- Holds a round magnet that keeps a sliding guard door shut.
- Datum: the door's rear face, which is 2 mm steel sheet.
- The magnet's axis is 29 mm behind that face and parallel to the door's travel.
- The magnet is 20 mm in diameter and has an M6 stud, 10 mm long. It must sit square to the travel, because it works across a gap of 0.5 mm.
- It pulls with 60 N, and the operator overcomes that each time the door is opened.
- The door is powder coated after this part is on it.
- One per door, 100 a year.

The pull is small, but it acts 29 mm away from a thin sheet and would work a narrow bracket loose in time. The lug therefore widens from 24 mm at its tip to 50 mm at its root, where it is welded to the door. The moment of 60 N × 29 mm = 1.7 N m is spread over that length and gives about 6 MPa in the lug.

It is flat 6 mm S235, laser-cut, with no bend whose angle could tilt the magnet. The plate's face is the magnet's seat.

The M6 thread is tapped straight through the plate. Six millimetres are enough for 60 N, and no nut is needed. A silicone plug, which stands the oven, fills the thread while the door is powder coated and is pulled out after baking. Without it, a coat of 0.08 mm on the flanks would narrow the thread by four times that, 0.32 mm, which is more than its play, and the magnet's stud wouldn't go in. Beyond the hole the tip reaches 12 mm, 2 mm past the magnet's rim, and its corners are rounded to 6 mm.

CAD program (build123d, mm):

```python
"""Magnet lug.

The origin is on the magnet's axis, in the face that the magnet sits on; z runs along the door's travel, toward the magnet.
The door's rear face is at y = -29.
"""

from build123d import *

PLATE = 6
DOOR_Y = -330
DOOR_T = 2
DOOR_ROD_Y = -299
ADD = Mode.ADD
CUT = Mode.SUBTRACT
ALONG = {"x": (1, 0, 0), "y": (0, 1, 0), "z": (0, 0, 1)}
MIDDLE = [(0, 0)]


def across(axis, at):
    return {"x": Plane.YZ.offset(at), "y": Plane.XZ.offset(-at), "z": Plane.XY.offset(at)}[axis]


def outline(corners):
    """A closed outline; a third number at a corner is its radius."""
    with BuildSketch() as sketch:
        turning = sum(a[0] * b[1] - b[0] * a[1] for a, b in zip(corners, [*corners[1:], corners[0]]))
        Polygon(*[c[:2] for c in (corners if turning > 0 else corners[::-1])], align=None)
        for c in corners:
            if len(c) > 2:
                fillet(sketch.vertices().sort_by_distance((*c[:2], 0))[0], c[2])
    return sketch.sketch


def both_sides(half):
    """An outline from its right half."""
    return outline([*half, *[(-c[0], *c[1:]) for c in half[::-1]]])


def prism(axis, sketch, span, mode=ADD, frame=Location()):
    extrude(frame * (across(axis, min(span)) * sketch), max(span) - min(span), dir=(frame * Pos(ALONG[axis])).position - frame.position, mode=mode)


def boss(axis, d, span, places=MIDDLE, mode=ADD, frame=Location()):
    with BuildSketch() as sketch:
        with Locations(*places):
            Circle(d / 2)
    prism(axis, sketch.sketch, span, mode, frame)


def drill(axis, d, span, places=MIDDLE, frame=Location()):
    boss(axis, d, span, places, CUT, frame)


with BuildPart() as part:
    prism("z", both_sides([(25, DOOR_Y + DOOR_T - DOOR_ROD_Y), (12, 12, 6)]), (-PLATE, 0))
    drill("z", 6, (-PLATE, 0))  # M6, plugged while the door is powder coated

result = part.part
```
